A small warehouse robot has a motor inside each drive wheel. This fixed axle carries the wheel and the motor's stator. Positions run along the axle from the tread's middle, outward positive, in mm.
- Clamp: from -89 to -64, two flats 14 apart on a 16 diameter.
- Two 6203 bearings (17 bore, 12 wide): -34 to -22 and 19 to 31. Their inner rings must slide on, with 0.2 end float.
- Shaft seal for 17 diameter: -42 to -35.
- Stator: bore 22, 18 wide, centred on 0, with a 6 x 6 x 14 key; it goes on from the clamp end.
- A 7.5 lead bundle runs from the clamp end to the stator's inner side.
- The closed hub face lies at 32.5.
- Wheel load 255 N, shocks to 750 N; motor torque to 15 N m.
- 300 a year, indoors.

The clamp end governs. A 750 N shock acts 64 mm from the clamp's face, so it sees 48 N m. With 14 mm flats and a 9 mm lead bore the section modulus is about 332 mm³, which gives 145 MPa. Turned 42CrMo4 carries that easily and is blackened against rust.

The stator slides onto a 22 mm seat against a 28 mm collar, and a circlip groove holds its other side. The lead bore stops short of the keyway, so the two never meet. An 8 mm cross hole between the inner bearing's shoulder and the circlip groove lets the leads out.

Both journals are 16.99 mm, so the standing rings slide on, and they are ground in one setting to stay in line. The outer shoulder stands at 18.8, which leaves the 0.2 mm float. The axle ends at 30.5, clear of the hub's closed face.

The model, in build123d:

```python
"""Axle."""

from build123d import *

CARRIER_W = 18
BEARING_BORE = 17
BEARING_W = 12
JOURNAL_D, END_FLOAT = BEARING_BORE - 0.01, 0.2  # g6: the standing rings slide on
OUTER_BEARING_Z, INNER_BEARING_Z = 19, -34  # along the axle, outward from the tread's middle
BRAKE_L = 30
BRAKE_FACE = -34
ROCKER_T, BRAKE_BACK = 25, BRAKE_FACE - BRAKE_L
AXLE_START, AXLE_SHOULDER, AXLE_END = BRAKE_BACK - ROCKER_T, -45, 30.5
AXLE_D, AXLE_FLATS, AXLE_BORE, STATOR_SEAT, COLLAR_D = 16, 14, 9, 22, 28
LEAD_Z = -16
LEAD_HOLE = 8
KEY_DEEP, CIRCLIP_GROOVE = 3.5, 1.3  # DIN 6885, DIN 471
AXLE_BORE_END = LEAD_Z + 4
COLLAR_W = 4
KEY_B = 6  # width
KEY_L = 14  # length over the round ends
ON = (Align.CENTER, Align.CENTER, Align.MIN)


def half_section(points):
    """The sketch of a round piece, from (radius, z) corners."""
    with BuildSketch(Plane.XZ) as section:
        with BuildLine():
            Polyline(*points, close=True)
        make_face()
    return section.sketch


clamp, journal, seat, collar, half = AXLE_D / 2, JOURNAL_D / 2, STATOR_SEAT / 2, COLLAR_D / 2, CARRIER_W / 2
inner, outer = INNER_BEARING_Z + BEARING_W, OUTER_BEARING_Z - END_FLOAT
with BuildPart() as axle:
    revolve(half_section([(0, AXLE_BORE_END + 1.6), (AXLE_BORE / 2, AXLE_BORE_END), (AXLE_BORE / 2, AXLE_START), (clamp - 0.5, AXLE_START), (clamp, AXLE_START + 0.5),
                          (clamp, AXLE_SHOULDER + 0.5), (journal, AXLE_SHOULDER + 2), (journal, inner), (seat - 0.5, inner), (seat, inner + 0.5),
                          (seat, -half - CIRCLIP_GROOVE), (seat - 0.5, -half - CIRCLIP_GROOVE), (seat - 0.5, -half), (seat, -half),  # groove for DIN 471 22 x 1.2
                          (seat, half), (collar, half), (collar, half + COLLAR_W), (seat, half + COLLAR_W), (seat, outer), (journal, outer),
                          (journal, AXLE_END - 0.5), (journal - 0.5, AXLE_END), (0, AXLE_END)]), Axis.Z)
    with Locations((0, 0, AXLE_START)), GridLocations(0, AXLE_FLATS + 4, 1, 2):
        Box(AXLE_D, 4, ROCKER_T, align=ON, mode=Mode.SUBTRACT)
    with BuildSketch(Plane.XZ.offset(KEY_DEEP - seat)):
        SlotOverall(KEY_L, KEY_B, rotation=90)
    extrude(amount=-KEY_B, mode=Mode.SUBTRACT)
    with BuildSketch(Plane.XZ), Locations((0, LEAD_Z)):
        Circle(LEAD_HOLE / 2)
    extrude(amount=-STATOR_SEAT, mode=Mode.SUBTRACT)

result = axle.part
```
